A servo motor turns an industrial arm on its base through this pinion. Measured from the motor's flange face, its 28 mm shaft has a 30 mm shoulder at 5 mm and ends at 52 mm. An 8 mm wide key stands 3 mm proud, and an M8 thread in the shaft's end takes a 36 mm washer. The mating gear has 100 teeth of module 2, lies between 36 and 54 mm, and is 130 mm away, centre to centre; its teeth are thinned by 0.04 mm. Play between the flanks may not exceed 0.1 mm, because the arm magnifies it. Peak torque is 21 N·m, reversing, at up to 4,200 rpm in grease. We need 1,000 a year.

The centre distance leaves 30 teeth. I hob them from 16MnCr5 bar, case-harden them and grind the flanks. Thinning each tooth by 0.04 mm brings the pair's play to 0.08 mm, which hobbing alone would not hold.

The tooth force is 21/0.03 = 700 N. Over the 16.5 mm of shared face that is about 60 MPa at the root, so wear and play govern, not strength.

A plain 44 mm hub reaches back to the shaft's shoulder. The front face stands at 52.5 mm, 0.5 past the shaft's end, so the washer clamps the pinion and not the shaft. The keyway is 0.07 mm wider than the key and has 0.3 mm of room over its back, so the bore alone centres the teeth.

CAD program (CadQuery, mm):

```python
"""J1 pinion."""

import math
import cadquery as cq


def polar(radius, degrees):
    return radius * math.cos(math.radians(degrees)), radius * math.sin(math.radians(degrees))


def keyway(shaft, z0, z1):
    """The way of a DIN 6885 key in the hub."""
    width, proud = KEYS[shaft]
    return cq.Workplane("XY", origin=(0, 0, z0)).box(
        shaft / 2 + proud + KEY_ROOM, width + KEY_PLAY, z1 - z0, centered=(False, True, False)
    )


KEYS = {11: (4, 1.5), 19: (6, 2.5), 28: (8, 3)}
KEY_PLAY, KEY_ROOM = 0.07, 0.3  # across an h9 key in a D10 way, and over its back
PRESSURE_ANGLE = 20
GROUND = 0.02


def flank(module, teeth, thinned):
    """(radius, half angle) up one involute flank."""
    involute = lambda angle: math.tan(angle) - angle
    pitch = module * teeth / 2
    base, root = pitch * math.cos(math.radians(PRESSURE_ANGLE)), pitch - 1.25 * module
    half = (math.pi / 2 - thinned) / teeth + involute(math.radians(PRESSURE_ANGLE))
    low = max(base, root)
    radii = [low + (pitch + module - low) * (k / 5) ** 1.4 for k in range(6)]
    return [(root, half)] * (root < base) + [(r, half - involute(math.acos(min(1, base / r)))) for r in radii]


def gear_outline(module, teeth, z, thinned):
    side = flank(module, teeth, thinned)
    outline = cq.Workplane("XY", origin=(0, 0, z))
    for k in range(teeth):
        at = lambda r, angle: polar(r, math.degrees(angle) + 360 * k / teeth)
        up, down = [at(r, -a) for r, a in side], [at(r, a) for r, a in reversed(side)]
        outline = outline.lineTo(*up[0]) if k else outline.moveTo(*up[0])
        if len(side) > 6:
            outline = outline.lineTo(*up[1])
        outline = (
            outline.spline(up[-5:], includeCurrent=True)
            .threePointArc(at(side[-1][0], 0), down[0])
            .spline(down[1:6], includeCurrent=True)
        )
        if len(side) > 6:
            outline = outline.lineTo(*down[-1])
    return outline.close()


MOTOR_SHAFT, MOTOR_SHAFT_LENGTH = 28, 52
PILOT_HIGH = 3
J1_PINION_END = MOTOR_SHAFT_LENGTH + 0.5
J1_MODULE = 2
J1_PINION_TEETH = 30
J1_GEAR_TOP = 272
J1_MOTOR_SEAT = 308

# teeth from z0 to z1, and a hub that reaches back to hub_at
z0, z1 = J1_MOTOR_SEAT - J1_GEAR_TOP - 2, J1_PINION_END
bore = MOTOR_SHAFT + 0.02
hub, hub_at = 44, PILOT_HIGH + 2

teeth = gear_outline(J1_MODULE, J1_PINION_TEETH, z0, GROUND).extrude(z1 - z0)
boss = cq.Workplane("XY", origin=(0, 0, hub_at)).circle(hub / 2).extrude(z0 - hub_at)
inside = (
    cq.Workplane("XZ")
    .polyline([
        (0, hub_at),
        (bore / 2 + 0.4, hub_at),
        (bore / 2, hub_at + 0.4),
        (bore / 2, z1 - 0.4),
        (bore / 2 + 0.4, z1),
        (0, z1),
    ])
    .close()
    .revolve(360, (0, 0, 0), (0, 1, 0))
)

result = teeth.union(boss).cut(inside).cut(keyway(MOTOR_SHAFT, hub_at, z1))
```
